A table frame needs a rail at each side, 120 a year, to join the front and rear legs and hold down the top. The legs are 40 mm square steel tubes with 650 mm clear between them, and a cross rail meets the inner side 70 mm from the middle. The 22 mm wooden top lies on the rail and has pilot holes for 4.2 × 19 mm pan-head screws at the middle and 280 mm to either side. About 190 N rests on each rail. A cover must slide out sideways beneath it, 22 mm below the top.

The cover limits the depth to less than 22 mm, so I lay a 40 × 20 × 3 mm tube flat; 2 mm stays free below it. Mild steel welds to the legs and the cross rail, and the 40 mm width matches the legs. Even with all 190 N at mid-span, the moment is 190 × 0.65 / 4 = 31 N m on the 1,200 mm³ left at the middle screw's holes, or 26 MPa.

The tube is sawn to 650 mm and drilled at the three screw positions. A 19 mm screw cannot pass through the full 20 mm depth and still hold the top. The upper wall therefore has a 5 mm hole for the shank, and the lower wall a 12 mm hole that lets the head and driver in. The head seats inside on the 3 mm wall, which leaves 16 mm of screw in the 22 mm top, so it cannot break through.

The part in build123d (millimetres):

```python
"""Side rail."""

from build123d import *

EDGE_BREAK, HOLE_BREAK = 0.25, 0.5  # filed on the cut edges, and countersunk in the holes, of pieces that are too large to tumble
LEG_YS = (65, 755)
LEG_W = 40
RAIL_W = 40
RAIL_H = 20
RAIL_WALL = 3
RAIL_HOLE = 5
RAIL_ACCESS = 12
SIDE_L = LEG_YS[1] - LEG_YS[0] - LEG_W
SIDE_HOLES = (-280, 0, 280)


def facing(at, way):
    """A place whose z looks that way."""
    return Plane(origin=at, z_dir=way).location


def box_section(width, height, wall, plane=Plane.XY):
    with BuildSketch(plane) as section:
        RectangleRounded(width, height, 2 * wall)
        RectangleRounded(width - 2 * wall, height - 2 * wall, wall, mode=Mode.SUBTRACT)
    return section.sketch


length = SIDE_L
holes = SIDE_HOLES

with BuildPart() as tube:
    extrude(box_section(RAIL_W, RAIL_H, RAIL_WALL, Plane.YZ), length / 2, both=True)
    chamfer(tube.faces().filter_by(Axis.X).edges(), EDGE_BREAK)
    with Locations(*[(x, 0) for x in holes]):
        Hole(RAIL_HOLE / 2, RAIL_H)
    with Locations(*[facing((x, 0, -RAIL_H / 2), (0, 0, -1)) for x in holes]):
        CounterSinkHole(RAIL_ACCESS / 2, RAIL_ACCESS / 2 + HOLE_BREAK, 2 * RAIL_WALL, 90)

result = tube.part
```
